Each drive wheel of an aircraft tug sits in a steel carrier that is lifted into its pod from below and bolted in. The carrier's inner end bolts to the inner wall. This part joins one of its two cross plates to the 8 mm outer wall.

Requirements:
- The cross plate is 12 mm thick and stands square to the wall, from 105 to 340 mm above the ground. It ends 2 mm short of the wall.
- It has two M12 threads, 25 mm from the wall, at 150 and 290 mm above the ground.
- Load on each part at break-away: up to 8.2 kN upwards from the wheel, and 2.1 kN along the tug.
- The carrier must go in and out from below without fitted gaps.
- Road spray.
- 160 a year, four to a tug.

A flat plate welded upright on the outer wall gives the carrier's cross plate a face to bolt against. It touches one side of that plate only. The carrier can therefore slide up past it, and the bolts pull the two together whatever the weld has done to the spacing.

It is laser-cut S355, 10 mm thick, 50 mm wide and 235 mm high, the full height of the cross plate. The long weld carries the 8.2 kN with ease. Along the tug, 2.1 kN acts 25 mm from the wall, which bends the plate by 53 N m. Over 3,920 mm³ that is 13 MPa.

On the bolted side the cross plate's end leaves just 2 mm, and a fillet there would keep the carrier from seating. A fillet on the other side alone would be bent about its root, to and fro as the tug pulls and pushes, and could crack from there. The wall-side edge must therefore be bevelled from both sides, welded through and dressed flush on the bolted side. The weld is then as thick as the plate and sees the same 13 MPa, and no seam stays open to the spray.

The two holes are 13.5 mm for M12, so they take up the scatter of the welded frame. The two free corners are rounded to 10 mm. The wall-side corners stay square for the weld.

The part in CadQuery (millimetres):

```python
"""Cleat. x runs outward from the tug's middle, y up from the ground, z through the thickness; the outer wall's inner face is at x = POD_OUT. The weld's bevels are drawn filled."""

import cadquery as cq

CLEAR = {3: 3.4, 4: 4.5, 5: 5.5, 6: 6.6, 8: 9, 10: 11, 12: 13.5, 16: 17.5, 20: 22}  # clearance holes
HALF = 1080
OUTER_T = 8
POD_OUT = HALF - OUTER_T
CARRIER_Z = (105, 340)
CLEAT_W, CLEAT_T, CLEAT_BOLTS = 50, 10, (150, 290)

result = (
    cq.Workplane("XY")
    .moveTo(POD_OUT - CLEAT_W, CARRIER_Z[0])
    .rect(CLEAT_W, CARRIER_Z[1] - CARRIER_Z[0], centered=False)
    .extrude(CLEAT_T)
    .edges("|Z and <X")
    .fillet(10)
    .cut(
        cq.Workplane("XY")
        .pushPoints([(POD_OUT - CLEAT_W / 2, z) for z in CLEAT_BOLTS])
        .circle(CLEAR[12] / 2)
        .extrude(CLEAT_T)
    )
)
```
